We need a seat for the sealed control box in the nose of a tracked orchard machine, 300 a year. The box is 160 × 110 mm and weighs about half a kilogram with its cables; its two feet are 4 mm thick, take M6 screws and lie 184 mm apart on the box's long centreline. The seat rests on the flat top of a 60 mm square cross beam, a tube with corners rounded 8 mm, whose rear edge runs parallel to that centreline, 10 mm in front of it, so most of the box overhangs to the rear. Expect engine vibration, dust and splashed mud.

Half a kilogram is no load for a steel plate; the threads and the overhang set the shape. I cut one flat piece of S235, 216 × 110 × 8 mm, by laser and weld it to the beam, which it overlaps by 45 mm; the tube's rounded rear corner leaves 37 mm of that in contact.

The 8 mm thickness gives the M6 screws thread without nuts, which nobody could hold under the box. An M6 × 12 screw passes the 4 mm foot and ends flush with the underside. Both tapped holes lie 10 mm behind the beam's edge, so the tap and the screw run out into free air.

A window of 166 × 45 mm, with 10 mm corners, starts right at the beam's rear edge and takes out nearly 0.5 kg. Strips 25 mm wide remain at both ends and carry the screws. The outer corners are rounded 8 mm.

CAD program (FreeCAD, mm):

```python
"""Control shelf."""

import FreeCAD as App
import Part
from FreeCAD import Vector

CONTROL_BOX = (160, 110, 45)
CONTROL_FEET = 92
SHELF_T = 8


def block(x0, x1, y0, y1, z0, z1, r):
    box = Part.makeBox(x1 - x0, y1 - y0, z1 - z0, Vector(x0, y0, z0))
    uprights = [e for e in box.Edges if abs(e.CenterOfMass.z - (z0 + z1) / 2) < 1e-6]
    return box.makeFillet(r, uprights)


def holes(d, points, z0=-1, z1=40):
    return [Part.makeCylinder(d / 2, z1 - z0, Vector(x, y, z0)) for x, y in points]


half = CONTROL_FEET + 16
shelf = block(-half, half, -CONTROL_BOX[1] / 2, CONTROL_BOX[1] / 2, 0, SHELF_T, 8)
shelf = shelf.cut(block(25 - half, half - 25, -35, 10, 0, SHELF_T, 10))
for hole in holes(6, [(CONTROL_FEET, 0), (-CONTROL_FEET, 0)]):
    shelf = shelf.cut(hole)

result = shelf
Part.show(result)
```
